Please design the fixed arm of a one-handed sprung guitar capo. All sizes are in mm from the pivot, in side view.

- String pad: 55 × 10.5, centred at (-12.2, -34.2) on a face leaning 20.5° from the y axis, lower end toward +x. Its key is 6 wide, 2 deep and 48.7 long at the face; the key's sides close 5° each and its lower end slopes 54° from square.
- Lever: its lug, 9.2 wide, turns on a 4.4 pin that steps to 2.9 at the near side. Its handle lands on yours near (-61, 9).
- Spring: coil 16 across and 8.8 long at (-12, 1.2). Its 2 mm leg must be held at (-26.1, -1.1).
- Grip panels: 1.5 thick, one each side of your handle, cut to suit it.

It takes 70 N on the pad and a 150 N squeeze, plus sweat. Stay within 14 wide and keep it light. We need 100,000 a year.

One piece has to hold a pad, a pivot, a spring and a handle, so I cast it: A380 aluminium, pressure die-cast, then drilled, tumbled and painted. The die parts in the middle plane.

A single slide, pulling 25° below the x axis, forms the slot, the spring leg's pocket and the pad's pocket. The sloping end of the pad's key lets that pocket release along the same line.

The slot is 9.7 mm wide at the pivot, which leaves the lug room for paint and play. In a 12.5 mm body the cheeks are then 1.4 mm. The far cheek is drilled 4.5 mm and the near one 3 mm, to suit the stepped pin.

The bar is about 4.7 mm thick halfway along; 70 N spread over the pad gives about 20 MPa there. The handle is cored from both sides to a 2.5 mm web to save mass, with a 0.8 mm ledge under the panels.

The part in FreeCAD (millimetres):

```python
"""Body."""

import math

import FreeCAD as App
import Part
from FreeCAD import Vector

WIDTH = 12.5
BODY_EDGE = 0.6
DRAFT, CORE_DRAFT = 1.5, 5
INSIDE_R = 0.8
ROOT_R = 0.4
GLUE_GAP = 0.2
THROAT, BAR_LEAN, TIP_THICK = (-22, -8), 20.5, 5.5
BAR_LIP = [(55.5, 0, 0.2), (55.8, 0.7, 0.8), (57.8, 0.7, 0.8)]  # from the throat; it lies against the end of the pad
BAR_BACK = [(-16.5, -34.5, 110), (-33.5, -7, 39)]
SHORT_HANDLE = [(-58.5, 0.5, 10), (-62.5, -10.5, 2.5), (-70.5, -10, 6), (-71, 6, 12), (-59.5, 10, 10), (-42, 5.3, 40)]
POST_TOP = [(-23.5, 7.5, 8), (-16.5, 1.5, 8), (4.5, 9.6, 6.4), (5, -6, 6.4)]
SLOT, SLIDE_PULL = 9.7, -25  # the slot's width at the pivot, and the way that it widens
LEG_POCKET = [(5.8, 1.5, ROOT_R), (-1, 1.3, 1), (-1, -1, 1), (9.5, -1.3, ROOT_R)]
SLOT_MOUTH = [(11, -4.5, 0), (70, -4.5, 0), (70, 22, 0), (-7.5, 22, 0)]  # open toward the neck too
PIVOT_HOLE, TAIL_HOLE, COUNTERSINK = 4.5, 3, 5
LEDGE, CORE_R, WEB = 0.8, 1.2, 2.5  # the handle is cored out under the inlays
COIL_R = 7
COIL = (-12, 1.2, -0.1)
SHORT_LEG = 12.5
LEG_SLOPE = -20
PAD_AT = 28
STRING_TONGUE = [(-24.5, 0.5, 0), (-24, -2, 1), (21.5, -2, 1), (25, 0.5, 0)]
TONGUE_WIDTH = 6
INLAY = [(-30, 4.8, 0.5), (-23.7, -11.3, 0.5), (-28.5, -10.8, 9), (-40.5, -2.3, 32), (-58.4, 1.3, 12),
         (-64, -10.4, 2.3), (-68.5, -6.5, 5), (-68.5, 2, 10), (-61.5, 9, 9), (-44, 3.3, 38)]
INLAY_THICK = 1.5


def way(angle):
    return Vector(math.cos(math.radians(angle)), math.sin(math.radians(angle)), 0)


def slanted(start, lean, down, across=0):
    """The point (x, y) so far down a leaning line, and so far to its right."""
    point = Vector(*start) + way(lean) * across - way(lean + 90) * down
    return point.x, point.y


def frame(origin, x_dir, normal):
    """The placement with this origin, x direction and normal."""
    return App.Placement(Vector(*origin), App.Rotation(x_dir, normal.cross(x_dir), normal, "ZXY"))


def outline(corners):
    """A closed polyline through corners (x, y, radius)."""
    points = [Vector(x, y, 0) for x, y, _ in corners]
    bends = []
    for i, (_, _, radius) in enumerate(corners):
        corner = points[i]
        back = (points[i - 1] - corner).normalize()
        ahead = (points[(i + 1) % len(points)] - corner).normalize()
        half = back.getAngle(ahead) / 2
        start = corner + back * (radius / math.tan(half))
        end = corner + ahead * (radius / math.tan(half))
        middle = corner + (back + ahead).normalize() * (radius / math.sin(half) - radius)
        bends.append((radius, start, middle, end))
    edges = []
    for i, (radius, start, middle, end) in enumerate(bends):
        if radius:
            edges.append(Part.Arc(start, middle, end).toShape())
        following = bends[(i + 1) % len(bends)][1]
        edges.append(Part.LineSegment(end, following).toShape())
    return Part.Wire(edges)


def prism(base, height, plane):
    """The outline laid on a plane and raised along its normal."""
    part = Part.Face(base).extrude(Vector(0, 0, height))
    part.Placement = plane
    return part


def boss(base, height, taper, edge=0):
    """The outline raised along Z, with tapering sides and a rounded edge."""
    end = base.makeOffset2D(-abs(height) * math.tan(math.radians(taper))).translated(Vector(0, 0, height))
    part = Part.makeLoft([base, end], True, True)
    if edge:
        rim = [e for e in part.Edges if abs(e.CenterOfMass.z - height) < 1e-4]
        part = part.makeFillet(edge, rim)
    return part


def wedge(plane, width, taper, reach):
    """A slab that has this width at the origin and narrows along the plane's x."""
    near = width / 2 + reach * math.tan(math.radians(taper))
    far = width / 2 - reach * math.tan(math.radians(taper))
    corners = [(-reach, -near), (reach, -far), (reach, far), (-reach, near), (-reach, -near)]
    return prism(Part.makePolygon([Vector(x, y, -reach) for x, y in corners]), 2 * reach, plane)


def runs_along(edge, axis):
    return abs(edge.tangentAt(edge.FirstParameter).dot(axis)) > 0.99


BAR_TIP = [(*slanted(THROAT, BAR_LEAN, down, out), radius) for down, out, radius in BAR_LIP]
TIP_X, TIP_Y, _ = BAR_TIP[-1]
BODY_SIDE = outline([(*THROAT, 0.5), *BAR_TIP, (TIP_X - TIP_THICK, TIP_Y, 2.5), *BAR_BACK, *SHORT_HANDLE, *POST_TOP])
BAR = frame((*slanted(THROAT, BAR_LEAN, PAD_AT), 0), way(BAR_LEAN - 90), way(BAR_LEAN))
LEG_TIP = slanted(COIL, LEG_SLOPE, COIL_R, -SHORT_LEG)


def slot():
    """The room between the cheeks, with the pocket for the spring's short leg in its back wall."""
    plane = frame((*LEG_TIP, -SLOT), way(SLIDE_PULL), Vector(0, 0, 1))
    cheeks = wedge(frame((0, 0, 0), way(SLIDE_PULL + 180), way(SLIDE_PULL + 90)), SLOT, DRAFT, 60)
    room = prism(outline(LEG_POCKET + SLOT_MOUTH), 2 * SLOT, plane).common(cheeks)
    return room.makeFillet(INSIDE_R, [e for e in room.Edges if not runs_along(e, Vector(0, 0, 1))])


def tongue(corners, taper, gap):
    """The groove for a key along X that narrows upward by the taper, with a gap around the key."""
    side = outline(corners).makeOffset2D(gap, 2)
    plane = frame((0, TONGUE_WIDTH, 0), Vector(1, 0, 0), Vector(0, -1, 0))
    flanks = wedge(frame((0, 0, 0), Vector(0, 0, 1), Vector(-1, 0, 0)), TONGUE_WIDTH + 2 * gap, taper, 30)
    groove = prism(side, 2 * TONGUE_WIDTH, plane).common(flanks)
    top = max(e.CenterOfMass.z for e in groove.Edges)
    edges = [e for e in groove.Edges if not runs_along(e, Vector(0, 1, 0)) and e.CenterOfMass.z < top - 0.01]
    return groove.makeFillet(INSIDE_R, edges)


def pad_pocket():
    pocket = tongue(STRING_TONGUE, -CORE_DRAFT, GLUE_GAP)
    pocket.Placement = BAR
    return pocket


def body_casting():
    recess = outline(INLAY).makeOffset2D(GLUE_GAP)
    core = outline(INLAY).makeOffset2D(-(LEDGE + CORE_R)).makeOffset2D(CORE_R)
    top = Vector(0, 0, WIDTH / 2)
    half = boss(BODY_SIDE, WIDTH / 2, DRAFT, BODY_EDGE)
    half = half.cut(boss(recess, -INLAY_THICK, CORE_DRAFT).translated(top))
    half = half.cut(boss(core, (WEB - WIDTH) / 2, CORE_DRAFT, INSIDE_R).translated(top))
    body = half.fuse(half.mirror(Vector(0, 0, 0), Vector(0, 0, 1)))
    return body.cut(slot()).cut(pad_pocket())


bottom = Vector(0, 0, -WIDTH / 2)
result = (
    body_casting()
    .cut(Part.makeCylinder(TAIL_HOLE / 2, WIDTH, bottom))
    .cut(Part.makeCylinder(PIVOT_HOLE / 2, WIDTH / 2, bottom))
    .cut(Part.makeCone(COUNTERSINK / 2, 0, COUNTERSINK / 2, bottom))
)
Part.show(result)
```
